A circuit board with a copper ground layer underneath lies 0.5 mm above the metal can of a small motor, and something must keep the two from touching. The can's flat top is 6.6 mm wide and 15 long; two cable plugs are pressed down into sockets on the board directly above it, while the board's own screws are beyond the can's end. The motor lies in a cradle that is open at the top, so it must also be held down on its bed from above. It gives off up to 0.8 W when blocked, and 1,000 pieces are needed a year.

The piece has to insulate, pass the board's hold on to the motor and also prop the board while the plugs are pushed in, since the screws are too far away to do it. So it fills the gap: a 0.5 mm pad of silicone sheet, which stands a warm motor and gives a little under the board.

It is 6 mm wide and 13 mm long, so it stays on the can's flat with 0.3 mm to spare at each side and 2 mm in all lengthwise, and still reaches under both sockets. The sheet is self-adhesive and sticks to the can, so it needs no holes. Corners of 1 mm radius keep it from lifting.

CAD program (CadQuery, mm):

```python
"""Insulator. Self-adhesive; it keeps the motor on its bed, and props the board where the plugs are pressed in"""

import cadquery as cq

PAD_R = 1
INSULATOR_W = 6
INSULATOR_L = 13
INSULATOR_T = 0.5

insulator = (
    cq.Workplane("XY")
    .box(INSULATOR_W, INSULATOR_L, INSULATOR_T, centered=(True, True, False))
    .edges("|Z")
    .fillet(PAD_R)
)

result = insulator
```
